Turning platform of a child's carousel lamp. Radii from its axis, heights from the fixed deck.
- Deck: flat to radius 44, with a rib at 38.7 to 40.1, 3 high. Hub: radius 16.25 at 10.5 high, 0.6 degree draft. Lamp flange: radius 19, underside at 12.1.
- Pinion: 18 teeth, module 0.8, 20 degrees, centre at 27.2, teeth 5 to 9.5 high.
- Surrounding trim: radius 53.
- Shade: foot bore radius 42.8, wall 1.3; five hooks, 9 degrees wide, to radius 45.3, 1.5 thick, tops 2.05 below its foot. Locks by 13 degrees.
- Film cup: radius 34; four foot lugs, 12 degrees wide, to radius 36.5, 1.5 thick. Locks by 18 degrees.
- Five 2 mm figure rods at radius 48.9, knurled to 2.1 where the platform grips them. A push-on steel clip, 6 across, sits on each rod under its boss.
- Shade and cup stay locked at 170 N mm.
- Loads: 100 N down, 70 N up.
- Moulds: one slide at most.
- 100,000 a year, dry rooms. All sizes in mm.

So many parts meet here that one ABS moulding is the simplest way to keep them concentric, gear included.

The bore has 0.26 mm of play a side on the hub. A runner at 40.9 to 42.35 mm radius stands on the deck, nearly below the shade's wall, so the 100 N hardly bends the plate. Round the bore are 50 teeth: 2 x 27.2/0.8 - 18.

The rim, 52 mm in radius, clears the trim by 1 mm. A raised step centres the shade with 0.35 mm a side. The shade's hooks drop through five keyhole slots, and four catches hold the cup. Windows under the catches let the core form them without a slide.

Three spring tongues snap behind the lugs, one for the shade and two for the cup. The shade's is 19 mm long and 2.3 mm thick; moving 0.95 mm strains it by 3 x 2.3 x 0.95/(2 x 19²) = 0.9%. Holding torques are estimated at 300 and 210 N mm.

The rod bosses grip over 6 mm, and the clips bear on their lower ends when a figure is pulled.

CAD program (FreeCAD, mm):

```python
"""Turntable. Z = 0 lies 55.5 below the top of the deck."""

import FreeCAD as App
import Part
from FreeCAD import Vector
from math import acos, cos, degrees, radians, sin, tan

THIN = 1.3
DRAFT = 1
PLAY = 0.25
TABLE_R, TABLE_Z, TABLE_T, STEP_Z = 52, 61, 1.8, 67.3
RABBITS, ROD_CIRCLE, RABBIT_TURN = 5, 48.9, -107.5
ROD_D, ROD_BOSS_D, ROD_BOSS_Z = 2, 5.6, 66.4
ROD_GRIP = 6
ROD_TIGHT = 0.03
TABLE_SKIRT_Z = 57.5
SHADE_R, SHADE_TAPER = 44.1, 1.4
SHADE_PLAY = 0.35  # a side, on the table's step and in its slots
STEP_R = SHADE_R - THIN - SHADE_PLAY
SLOT_AT, SLOT_ARC, SLOT_R = -162, 14, 46
LUG_T, LUG_PLAY = 1.5, 0.3
HOOK_R, HOOK_ARC, CAP_TWIST = 45.3, 9, 13
CUP_LUGS, CUP_LUG_R, CUP_LUG_ARC, CUP_TWIST = 4, 36.5, 12, 18
SPRINGS = {
    "cap": dict(count=1, lug_r=HOOK_R, corner=HOOK_ARC / 2 - CAP_TWIST, click=0.95, length=19,
                thick=2.3, high=4.5, z=TABLE_Z - 4.5, plate=TABLE_Z - TABLE_T),
    "films": dict(count=2, lug_r=CUP_LUG_R, corner=CUP_LUG_ARC / 2 - CUP_TWIST, click=0.8, length=17,
                  thick=1.9, high=2.9, z=STEP_Z - TABLE_T, plate=STEP_Z - TABLE_T),
}
HOLD_ANGLE, LEAD_ANGLE, NOSE_FLAT, NOSE_BACK, SLIT = 50, 35, 0.3, 1.5, 1.2
TABLE_TURN = SLOT_AT + 3 * 360 / RABBITS  # the platform's turn in the assembled lamp; rods and gear teeth are set back by it
MODULE = 0.8
RING_TEETH = 50
BACKLASH = 0.2
GEAR_Z = 60.5
DECK_Z = 55.5
RUNNER_R = (40.9, STEP_R - 0.1)
BORE_R = 16.5
CUP_R = 34
CATCH_Z, CATCH_W, CATCH_T, CATCH_LIP, CATCH_LEAD = STEP_Z + LUG_T + PLAY, 3.6, 1.2, 0.6, 2


def slope(height, angle=DRAFT):
    return height * tan(radians(angle))


def polar(r, angle, z=0):
    return Vector(r * cos(radians(angle)), r * sin(radians(angle)), z)


def turn(part, angle):
    return part.rotated(Vector(0, 0, 0), Vector(0, 0, 1), angle)


def around(part, count, r=0, start=0):
    """Copies of a part, spaced evenly about Z."""
    return [turn(part.translated(Vector(r, 0, 0)), start + 360 * k / count) for k in range(count)]


def polygon(points):
    return Part.Face(Part.makePolygon(points + points[:1]))


def turned(*points, arc=360, at=0):
    """A polygon of (radius, height) turned about Z, over an arc whose middle lies at an angle."""
    profile = polygon([Vector(r, 0, z) for r, z in points])
    part = profile.revolve(Vector(0, 0, 0), Vector(0, 0, 1), arc)
    return turn(part, at - arc / 2) if arc < 360 else part


def ring(inner, outer, root, tip, arc=360, at=0, draft=DRAFT):
    """A round wall that has its radii at the tip and thickens toward its root."""
    more = slope(abs(tip - root), draft)
    return turned((max(inner - more, 0), root), (outer + more, root), (outer, tip), (inner, tip), arc=arc, at=at)


def post(d, root, tip, draft=0.6):
    """A drafted boss or core pin that has its diameter at the tip."""
    return ring(0, d / 2, root, tip, draft=draft)


def rectangle(length, width, z):
    x, y = length / 2, width / 2
    return Part.makePolygon([Vector(-x, -y, z), Vector(x, -y, z), Vector(x, y, z), Vector(-x, y, z), Vector(-x, -y, z)])


def rib(length, width, root, tip):
    """A drafted rib that has its size at the tip."""
    more = 2 * slope(abs(tip - root), 0.6)
    return Part.makeLoft([rectangle(length + more, width + more, root), rectangle(length, width, tip)], True)


def gear_outline(teeth, z, less=0):
    """Involute teeth of 20 degrees, one on X; less takes draft off all round."""
    pitch = MODULE * teeth / 2
    base, tip, root = pitch * cos(radians(20)), pitch + MODULE - less, pitch - 1.25 * MODULE - less
    involute = lambda r: degrees(tan(acos(base / r)) - acos(base / r))
    half = lambda r: 90 / teeth - degrees((BACKLASH / 4 + less) / pitch) + involute(pitch) - involute(max(r, base))
    edges = []
    for k in range(teeth):
        at = 360 * k / teeth
        start, rise = polar(root, at - half(root), z), polar(tip, at - half(tip), z)
        fall, end = polar(tip, at + half(tip), z), polar(root, at + half(root), z)
        edges += [
            Part.Arc(start, polar(pitch, at - half(pitch), z), rise).toShape(),
            Part.LineSegment(rise, fall).toShape(),
            Part.Arc(fall, polar(pitch, at + half(pitch), z), end).toShape(),
            Part.LineSegment(end, polar(root, at + 360 / teeth - half(root), z)).toShape(),
        ]
    return Part.Wire(edges)


def catch_window():
    """The opening under a catch of the film cup"""
    floor = STEP_Z - TABLE_T
    return Part.makeBox(CUP_LUG_R - CUP_R + 0.1, CATCH_W + 0.1, CATCH_Z - floor, Vector(-0.1, 0, floor))


def catch():
    """A catch that is closed at one end; its sloping top leads the cup to the centre"""
    deep, wide, lip = CUP_LUG_R - CUP_R + CATCH_T, CATCH_W + CATCH_T, CATCH_Z + CATCH_LIP
    above = polygon([
        Vector(-1, -2 * wide, lip - 1),
        Vector(CATCH_LEAD + 1, -2 * wide, lip + CATCH_LEAD + 1),
        Vector(-1, -2 * wide, lip + CATCH_LEAD + 1),
    ]).extrude(Vector(0, 4 * wide, 0))
    part = rib(deep, wide, STEP_Z, lip + CATCH_LEAD)
    return part.translated(Vector(deep / 2, wide / 2 - CATCH_T, 0)).cut(above)


def tongue_span(spring):
    """Where a spring's tip and root lie along Y."""
    y = polar(spring["lug_r"], spring["corner"]).y
    return y - NOSE_BACK, y + spring["length"]


def tongue(spring):
    """A spring outside a lug's path; the steep flank of its nose touches the trailing corner of the locked lug"""
    tip, root = tongue_span(spring)
    crest, rise = slope(spring["click"], 90 - HOLD_ANGLE), spring["click"] + NOSE_BACK
    nose = polygon([
        Vector(0, 0, 0),
        Vector(rise, -slope(rise, 90 - HOLD_ANGLE), 0),
        Vector(rise, NOSE_FLAT + slope(rise, 90 - LEAD_ANGLE), 0),
        Vector(0, NOSE_FLAT, 0),
    ]).extrude(Vector(0, 0, spring["high"]))
    nose = nose.translated(Vector(spring["lug_r"] - spring["click"], crest + 0.02, spring["z"]))
    blade = Part.makeBox(spring["thick"], root - tip + 3, spring["high"],
                         Vector(spring["lug_r"] + LUG_PLAY, tip, spring["z"]))
    return blade.fuse(turn(nose, spring["corner"]))


def tongue_window(spring):
    """The opening in the table that leaves a spring free"""
    tip, root = tongue_span(spring)
    inner = polar(spring["lug_r"] - spring["click"], spring["corner"]).x - SLIT
    return Part.makeBox(spring["lug_r"] + LUG_PLAY + spring["thick"] + SLIT - inner, root - tip + SLIT, TABLE_T,
                        Vector(inner, tip - SLIT, spring["plate"]))


def keyhole(z):
    """A curved slot with round ends, through the table"""
    inner, end = STEP_R + 0.1, SLOT_ARC / 2 - 2
    middle, end_r = (SLOT_R + inner) / 2, (SLOT_R - inner) / 2
    a, b = polar(SLOT_R, -end, z), polar(SLOT_R, end, z)
    c, d = polar(inner, end, z), polar(inner, -end, z)
    outline = Part.Wire([
        Part.Arc(a, Vector(SLOT_R, 0, z), b).toShape(),
        Part.Arc(b, polar(middle, end, z) + polar(end_r, end + 90), c).toShape(),
        Part.Arc(c, Vector(inner, 0, z), d).toShape(),
        Part.Arc(d, polar(middle, -end, z) + polar(end_r, -end - 90), a).toShape(),
    ])
    return Part.Face(outline).extrude(Vector(0, 0, TABLE_T))


def make_turntable():
    under, roof = TABLE_Z - TABLE_T, STEP_Z - TABLE_T
    step_top = STEP_R - slope(STEP_Z - TABLE_Z, SHADE_TAPER)
    rods = (RABBITS, ROD_CIRCLE, RABBIT_TURN - TABLE_TURN)
    table = turned((BORE_R, STEP_Z), (step_top - 0.6, STEP_Z), (step_top, STEP_Z - 0.6), (STEP_R, TABLE_Z), (TABLE_R, TABLE_Z), (TABLE_R, under), (STEP_R, under),
                   (RUNNER_R[1], DECK_Z), (RUNNER_R[0], DECK_Z), (RUNNER_R[0] - 0.15, roof), (BORE_R, roof))
    # stiffens the rim; its seam lies inside a boss
    skirt = ring(TABLE_R - 1.4, TABLE_R - 0.1, under, TABLE_SKIRT_Z)
    table = table.fuse(turn(skirt, RABBIT_TURN - TABLE_TURN))

    # a rib ties each boss to the runner, and stops a hook
    tie = ring(STEP_R - 0.5, ROD_CIRCLE, under, TABLE_SKIRT_Z, arc=3, at=-CAP_TWIST - (HOOK_ARC + 3) / 2, draft=0)
    table = table.fuse(around(tie, RABBITS))

    table = table.fuse(around(post(ROD_BOSS_D, TABLE_Z, ROD_BOSS_Z, DRAFT), *rods))
    table = table.fuse(around(post(ROD_BOSS_D, under, TABLE_SKIRT_Z, DRAFT), *rods))
    table = table.cut(around(post(ROD_D - ROD_TIGHT, TABLE_SKIRT_Z + ROD_GRIP, TABLE_SKIRT_Z, 0), *rods))
    table = table.cut(around(post(ROD_D - ROD_TIGHT, ROD_BOSS_Z, TABLE_SKIRT_Z + ROD_GRIP, 2), *rods))  # lead-in

    # a keyhole slot beside each boss
    path = ring(STEP_R + 0.05, SHADE_R + SHADE_PLAY, under, TABLE_Z, arc=CAP_TWIST + HOOK_ARC, at=-CAP_TWIST / 2, draft=0)
    table = table.cut(around(keyhole(under), RABBITS)).cut(around(path, RABBITS))

    catches = (CUP_LUGS, CUP_R + PLAY, -CUP_TWIST - CUP_LUG_ARC / 2)
    table = table.fuse(around(catch(), *catches)).cut(around(catch_window(), *catches))
    for spring in SPRINGS.values():
        table = table.cut(around(tongue_window(spring), spring["count"]))
        table = table.fuse(around(tongue(spring), spring["count"]))

    # ring gear
    gear = Part.makeLoft([gear_outline(RING_TEETH, z, less) for z, less in ((roof, 0), (GEAR_Z + 0.5, 0.05))], True, True)
    table = table.fuse(turn(gear, -TABLE_TURN))
    return table.cut(post(2 * BORE_R, GEAR_Z, STEP_Z)).removeSplitter()


result = make_turntable()
Part.show(result)
```
